- Protects a drone's flight board from fingers and loose cables inside a closed bay.
- Datum: the centre of the board's top face. The board is 64 × 66 mm and 1.6 mm thick.
- Fixings: four M3 × 8 screws at x = ±27, y = ±28 hold cover and board together, down into spacers tapped 4.5 mm deep.
- A harness socket at y = -24, 40.6 × 9 mm and 9 mm high, opens upward. Its plug stands 5 mm above it.
- Three sockets at the +y edge, at x = 0 and ±14.5, each 12.4 mm wide and 6.2 mm high, open sideways.
- A USB plug, 8.5 × 10.6 mm, comes from above at x = 25, y = 15.
- A buzzer at x = -24, y = 14.5 must be heard.
- Sideways room: 84 mm between the batteries, 81.6 mm between their straps.
- 100 a year.

Openings on two sides and screw wells at the corners would make a costly mould for 100 covers a year, so it is printed in PA12.

It is an open box with the board's outline, 1.6 mm walls and 11 mm of height. That is 2 mm above the harness socket, and the plug still stands 3 mm out for the fingers.

The four corners are solid columns, counterbored until 3 mm is left under each screw head. An M3 × 8 screw then passes 3 mm of cover and 1.6 mm of board, and has 3.4 mm left for the spacer without reaching the thread's end.

The three side sockets share one opening, 42.2 mm wide, because only 2.1 mm lies between them. The USB window is 10 × 12 mm, which leaves at least 0.7 mm along the plug's sides. Its corners are rounded to 2 mm, so a plug with sharp corners has 0.2 mm there. A 10 mm hole over the buzzer lets the sound out.

CAD program (build123d, mm):

```python
"""Flight cover."""

from build123d import *

UP = (Align.CENTER, Align.CENTER, Align.MIN)
CLEAR = {3: 3.4, 4: 4.5, 5: 5.5}  # clearance holes, by screw size
XH = (12.4, 6.2, 11.5, 3)
IDC = (40.6, 9, 9, 5)
FLIGHT_BOARD = (64, 66, 1.6)
FLIGHT_HOLES = (54, 56)
FLIGHT_HARNESS_Y, FLIGHT_SOCKET_X, USB, BUZZER = -24, (14.5, -14.5, 0), (25, 15), (-24, 14.5)  # sockets of receiver, radio and compass
COVER_H, COVER_WALL, COVER_LUG, USB_WINDOW, SOUND_HOLE = 11, 1.6, 3, (10, 12), 10  # the window takes a USB micro-B plug, 8.5 x 10.6
FLIGHT_POSTS = [(i * FLIGHT_HOLES[0] / 2, j * FLIGHT_HOLES[1] / 2) for i in (-1, 1) for j in (-1, 1)]

w, l = FLIGHT_BOARD[:2]
with BuildPart() as cover:
    with BuildSketch():
        RectangleRounded(w, l, 4)
    extrude(amount=COVER_H)
    with BuildSketch():
        RectangleRounded(w - 2 * COVER_WALL, l - 2 * COVER_WALL, 2)
        with Locations(*FLIGHT_POSTS):
            Rectangle(11, 11, mode=Mode.SUBTRACT)
    extrude(amount=COVER_H - COVER_WALL, mode=Mode.SUBTRACT)
    with Locations(*[(x, y, COVER_H) for x, y in FLIGHT_POSTS]):
        CounterBoreHole(CLEAR[3] / 2, 3.3, COVER_H - COVER_LUG)
    with Locations((0, FLIGHT_HARNESS_Y)):
        Box(IDC[0] + 1.4, IDC[1] + 2, COVER_H, align=UP, mode=Mode.SUBTRACT)
    with Locations((0, l / 2)):
        Box(2 * FLIGHT_SOCKET_X[0] + XH[0] + 0.8, 4 * COVER_WALL, XH[1] + 1, align=UP, mode=Mode.SUBTRACT)
    with BuildSketch(Plane.XY.offset(COVER_H)):
        with Locations(USB):
            RectangleRounded(*USB_WINDOW, 2)
        with Locations(BUZZER):
            Circle(SOUND_HOLE / 2)
    extrude(amount=-COVER_WALL, mode=Mode.SUBTRACT)

result = cover.part
```
